An ultrasonic sensor must look straight back from a patrol robot, but the hood's back curves away at that place. This part gives it a seat.

Datum: x forward, y left, z up from the floor; mm.
- Sensor: 24 across, 12 long, glued in; its lead leaves at the rear of its case.
- The hood has a 12 mm hole for that lead, along x at y -192, z 401.
- Hood's outer face, by cubic B-spline rows (z/rear x/front x/half width/front and rear superellipse exponents): 320/-404/272/256/2.9/4.3, 520/-403/255/246/2.9/4.5, 700/-385/234/229/2.9/4.6.
- Nothing may reach behind x -440, where the back bumper begins to protect it.
- Rain, sun, a wipe with a cloth. The sensor weighs 12 g.
- 20 a year.

At the lead's hole the hood's face is turned about 35 degrees away from straight back. The seat is therefore a wedge with one flat face and one that copies a double curve. Printing in PA12 makes that curve for nothing; I paint it against sunlight.

The pod is a cylinder 44 across, set along x, with its flat face at x -401. Its other end is cut to the hood's face with 0.15 mm left for adhesive. It stands only about 12 mm off the hood on the inner side and some 45 mm on the outer.

The pocket is 24.3 wide and 12 deep, so the sensor sits flush. With the face at x -401 a few millimetres of floor remain under the pocket on the shallow side. A 12 mm hole behind it meets the hole in the hood. The outer rim is rounded by 6 mm, so that a cloth does not catch on it.

The model, in build123d:

```python
"""Right sonar pod."""

import functools
import math
from build123d import *

BOND = 0.15  # glue line
HOOD = ((320, -404, 272, 256, 2.9, 4.3), (520, -403, 255, 246, 2.9, 4.5), (700, -385, 234, 229, 2.9, 4.6), (850, -361, 197, 206, 2.9, 4.8),
        (980, -322, 154, 181, 2.9, 4.7), (1075, -273, 95, 150, 2.8, 4.2), (1122, -204, 24, 105, 2.5, 3.3), (1122, -152, -24, 64, 2.0, 2.0))


def ring_point(rows, s, angle):
    """The point of a tier at s along its rows (a cubic B-spline) and at an angle round it (a superellipse)."""
    guide = [[2 * a - b for a, b in zip(*rows[:2])], *rows, [2 * b - a for a, b in zip(*rows[-2:])]]
    k = min(max(int(s), 0), len(rows) - 2)
    t = s - k
    weights = ((1 - t) ** 3, 3 * t ** 3 - 6 * t * t + 4, -3 * t ** 3 + 3 * t * t + 3 * t + 1, t ** 3)
    z, rear, front, half, n_front, n_rear = (sum(w * v for w, v in zip(weights, column)) / 6 for column in zip(*guide[k:k + 4]))
    c, d = math.cos(angle), math.sin(angle)
    n = n_front if c > 0 else n_rear
    r = (abs(c) ** n + abs(d) ** n) ** (-1 / n)
    return Vector((front + rear + (front - rear) * r * c) / 2, half * r * d, z)


def normal_at(rows, s, angle, nudge=1e-3):
    along = ring_point(rows, s, angle + nudge) - ring_point(rows, s, angle - nudge)
    return along.cross(ring_point(rows, s + nudge, angle) - ring_point(rows, s - nudge, angle)).normalized()


@functools.cache
def skin(rows, out=0):
    """A tier as one smooth solid, grown by out along its normals (shrunk, if that is negative)."""
    rings, steps, count = [], 6 * (len(rows) - 1), 48
    for i in range(steps + 1):
        s, points = i / 6, []
        for k in range(count):
            angle = math.pi + 2 * math.pi * k / count
            normal = normal_at(rows, s, angle)
            if i == 0:
                normal = Vector(normal.X, normal.Y, 0) / (1 - normal.Z ** 2)
            points.append(ring_point(rows, s, angle) + (Vector(0, 0, 1) if i == steps else normal) * out)
        rings.append(Wire([Edge.make_spline(points, periodic=True, parameters=list(range(count + 1)))]))
    return Solid.make_loft(rings)


def facing(azimuth, at=(0, 0, 0)):
    """The upright plane that faces an azimuth (0 is ahead, -90 the right side); u runs to the right and v upward."""
    a = math.radians(azimuth)
    return Plane(at, x_dir=(-math.sin(a), math.cos(a), 0), z_dir=(math.cos(a), math.sin(a), 0))


FRONT, RIGHT, BACK, LEFT = (facing(a) for a in (0, -90, 180, 90))
DOWN = (Align.CENTER, Align.CENTER, Align.MAX)


def holes(plane, points, d, depth=None):
    with Locations(*[plane * Pos(*point) for point in points]):
        Hole(d / 2, depth)


SONAR_AT, SONAR_FACE, SONAR_POD, SONAR_D, SONAR_LENGTH, SONAR_LEAD = (192, 401), -401, 44, 24, 12, 12  # (-y, z), then x and sizes


@functools.cache
def make_right_sonar_pod():
    with BuildPart() as pod:
        with Locations(BACK.offset(-SONAR_FACE) * Pos(*SONAR_AT)):
            Cylinder(SONAR_POD / 2, 60, align=DOWN)
        fillet(pod.edges().sort_by(Axis.X)[0], 6)
        holes(BACK.offset(-SONAR_FACE), [SONAR_AT], SONAR_D + 0.3, SONAR_LENGTH)
        holes(BACK.offset(-SONAR_FACE), [SONAR_AT], SONAR_LEAD)
        add(skin(HOOD, BOND), mode=Mode.SUBTRACT)
    return pod.part


result = make_right_sonar_pod()
```
